A compensation unit needs a lid that closes its two lock cylinders and bolts to the robot, 600 times a year. Measure from the housing's seal face, upward. The housing has a 75 mm bore 2.5 mm deep around that face, M4 threads on 68 mm at 21° either side of each diagonal, and a 5 mm dowel at x = -31.5. The pistons stand at x = 1, y = ±20; they are 19.8 mm across, taper to 17.5 mm over their top 2 mm, and must stop with their crowns 2 mm above the face, pushing with up to 175 N each. Lock air at up to 8 bar arrives at x = -8, y = -5.6 and must reach both piston tops. The robot has a 40 H7 recess, four M6 threads on 63 mm at 45° and a 6 mm pin at x = 31.5. Its four M6x25 screws come up through the housing, with their heads seated 8 mm below the seal face. A 6 mm hose passes through the centre, and the robot face may lie at most 10 mm up.

The lid is turned from 7075-T6 and milled from both sides, then hard anodised. Both pin holes are plugged in the bath: the coat would take about 0.025 mm off them, and the 5.02 mm hole would no longer pass over its dowel. A 39.95 mm spigot, 3 mm high, centres it in the robot, and a 74.88 mm pilot centres it in the housing. The rim stays 0.1 mm clear, so the flange bears on the seal face.

Over each cylinder a 20.4 mm pocket, 2 mm deep, forms the piston's stop; only the taper enters it. Inside, a 16 mm recess goes 4 mm deep and leaves 2.5 mm of metal, which sees about 6 MPa at 8 bar.

A ring channel from 17 to 22 mm across carries air to both heads, and a small pocket beside each leads it past a piston resting on its stop. One groove seals the centre bore and a racetrack groove surrounds both cylinders. The M4 heads are sunk 0.8 mm below the robot face. Their holes leave 1.2 mm to the pilot's edge, but pilot and dowel locate the flange sideways.

The part in build123d (millimetres):

```python
"""Robot flange."""

from math import cos, radians, sin, tan
from build123d import *

OUTER_D = 80
FLANGE_H = 6.5
CENTRE_D = 8.5
BREAK = 0.3
EDGE = 0.5
BEVEL = 1
DRILL_POINT = 140
CLEAR_D = {4: 4.5, 5: 5.5, 6: 6.6}
ISO_PCD = 63
ISO_SCREW = 6
ISO_PIN_D = 6  # H7
ISO_CENTRING_D = 40
SPIGOT_PLAY = 0.05
SPIGOT_H = 3
PILOT_D, PILOT_H, PILOT_PLAY = 75, 2.5, 0.12
RIM_GAP = 0.1  # the flange bears on the seal face, not on the rim
FLANGE_SCREW = 4
FLANGE_PCD, FLANGE_SPREAD = 68, 21  # degrees to each side of a mounting screw
FLANGE_HEAD_H = 2.2
FLANGE_SINK_D, FLANGE_HEAD_SUNK = 8.8, 0.8
FLANGE_PIN_D = 5
SLIP = 0.02  # the flange's hole for the housing's dowel is so much over size
GROOVE_W, GROOVE_DEPTH = 2, 1.2
CENTRE_GROOVE_D = 13
TRACK_W = 26  # racetrack round both lock cylinders, on the groove's middle line
CHANNEL_D, CHANNEL_W = 19.5, 2.5
PISTON_R = 20  # the lock cylinders stand so far to each side of the centre, in Y
LOCK_OFFSET = 1  # both lock cylinders stand so far off the centre, in X
LOCK_STOP_D, LOCK_STOP_DEPTH = 20.4, 2  # only the piston's taper enters, clear of the wall
LOCK_DOME_D, LOCK_DOME_DEPTH = 16, 4
FEED_D, FEED_DEPTH, FEED_X, FEED_Y = 5, 3, -2, 11  # leads the air past a piston that lies on its upper stop
FLANGE_SINK_DEPTH = FLANGE_HEAD_SUNK + FLANGE_HEAD_H - (FLANGE_SINK_D - FLANGE_SCREW) / 2


def on_circle(pcd, angles):
    return [(pcd / 2 * cos(radians(a)), pcd / 2 * sin(radians(a))) for a in angles]


ISO_ANGLES = (45, 135, 225, 315)
ISO_SCREWS_AT = on_circle(ISO_PCD, ISO_ANGLES)
ISO_PINS_AT = [(ISO_PCD / 2, 0), (-ISO_PCD / 2, 0)]
ROBOT_PIN_AT, FLANGE_PIN_AT = ISO_PINS_AT
FLANGE_SCREWS_AT = on_circle(FLANGE_PCD, [a + side * FLANGE_SPREAD for a in ISO_ANGLES for side in (-1, 1)])
LOCKS_AT = [(0, PISTON_R), (0, -PISTON_R)]
CYLINDERS_AT = [(x + LOCK_OFFSET, y) for x, y in LOCKS_AT]
FEEDS_AT = [(FEED_X, FEED_Y), (FEED_X, -FEED_Y)]
STANDING = (Align.CENTER, Align.CENTER, Align.MIN)


def top(z):
    """A face that looks up."""
    return Plane.XY.offset(z)


def underside(z=0):
    """A face that looks down."""
    return Plane((0, 0, z), x_dir=(1, 0, 0), z_dir=(0, 0, -1))


def rim(piece, d, z):
    """The round edge of diameter d at height z."""
    rounds = piece.edges().filter_by(GeomType.CIRCLE)
    return [e for e in rounds if abs(e.radius - d / 2) < 1e-4 and abs(e.arc_center.Z - z) < 1e-4]


def cone_h(d, angle):
    """Height of a cone of that diameter and included angle."""
    return d / 2 / tan(radians(angle / 2)) if angle < 180 else 0


class Drilled(BasePartObject):
    """A hole into a face, with a chamfered mouth; steps are (diameter, depth), and point 180 is a flat floor."""

    def __init__(self, *steps, mouth=0, mouth_angle=90, point=DRILL_POINT):
        r = steps[0][0] / 2
        outline = [(0, 0), (r + mouth, 0)]
        z = -cone_h(2 * mouth, mouth_angle)
        for d, depth in steps:
            outline += [p for p in ((d / 2, z), (d / 2, -depth)) if p != outline[-1]]
            z = -depth
        outline.append((0, z - cone_h(steps[-1][0], point)))
        with BuildPart() as hole:
            with BuildSketch(Plane.XZ):
                Polygon(*outline, align=None)
            revolve(axis=Axis.Z)
        super().__init__(hole.part, mode=Mode.SUBTRACT)


class Groove(BasePartObject):
    """A ring-shaped cut between two diameters, from z upward."""

    def __init__(self, inner, outer, z, height):
        with BuildPart() as ring:
            with BuildSketch(top(z)):
                Circle(outer / 2)
                Circle(inner / 2, mode=Mode.SUBTRACT)
            extrude(amount=height)
        super().__init__(ring.part, mode=Mode.SUBTRACT)


pilot_d, spigot_d, rim_z = PILOT_D - PILOT_PLAY, ISO_CENTRING_D - SPIGOT_PLAY, PILOT_H + RIM_GAP
with BuildPart() as flange:
    # Pilot, rim and spigot
    Cylinder(pilot_d / 2, rim_z, align=STANDING)
    with Locations(top(rim_z)):
        Cylinder(OUTER_D / 2, FLANGE_H - rim_z, align=STANDING)
    with Locations(top(FLANGE_H)):
        Cylinder(spigot_d / 2, SPIGOT_H, align=STANDING)
    chamfer(rim(flange, OUTER_D, rim_z) + rim(flange, OUTER_D, FLANGE_H), BREAK)
    chamfer(rim(flange, pilot_d, 0) + rim(flange, spigot_d, FLANGE_H + SPIGOT_H), EDGE)
    with Locations(top(FLANGE_H + SPIGOT_H)):
        Drilled((CENTRE_D, FLANGE_H + SPIGOT_H), mouth=BEVEL)
    # Mounting screws, the robot's pin and the flange's own dowel
    with Locations(top(FLANGE_H)):
        with Locations(*ISO_SCREWS_AT):
            Hole(CLEAR_D[ISO_SCREW] / 2)
        with Locations(ROBOT_PIN_AT):
            Drilled((ISO_PIN_D, FLANGE_H), mouth=EDGE)
        with Locations(FLANGE_PIN_AT):
            Drilled((FLANGE_PIN_D + SLIP, FLANGE_H), mouth=BREAK)
    chamfer(rim(flange, FLANGE_PIN_D + SLIP, 0), BREAK)
    # Sunk seats of the eight flange screws
    with Locations(top(FLANGE_H)), Locations(*FLANGE_SCREWS_AT):
        Drilled((FLANGE_SINK_D, FLANGE_SINK_DEPTH), mouth=BREAK, point=180)
    with Locations(top(FLANGE_H - FLANGE_SINK_DEPTH)), Locations(*FLANGE_SCREWS_AT):
        Drilled((CLEAR_D[FLANGE_SCREW], FLANGE_H), mouth=(FLANGE_SINK_D - CLEAR_D[FLANGE_SCREW]) / 2)
    # Cylinder heads: the step is the pistons' upper stop
    with Locations(underside()), Locations(*CYLINDERS_AT):
        Drilled((LOCK_STOP_D, LOCK_STOP_DEPTH), (LOCK_DOME_D, LOCK_DOME_DEPTH), point=180)
    with Locations(underside()), Locations(*FEEDS_AT):
        Drilled((FEED_D, FEED_DEPTH), point=180)
    # Ring channel that links the two heads, between its two seal grooves
    Groove(CHANNEL_D - CHANNEL_W, CHANNEL_D + CHANNEL_W, 0, GROOVE_DEPTH)
    Groove(CENTRE_GROOVE_D - GROOVE_W, CENTRE_GROOVE_D + GROOVE_W, 0, GROOVE_DEPTH)
    with BuildSketch():
        SlotCenterToCenter(2 * PISTON_R, TRACK_W + GROOVE_W, rotation=90)
        SlotCenterToCenter(2 * PISTON_R, TRACK_W - GROOVE_W, rotation=90, mode=Mode.SUBTRACT)
    extrude(amount=GROOVE_DEPTH, mode=Mode.SUBTRACT)

result = flange.part
```
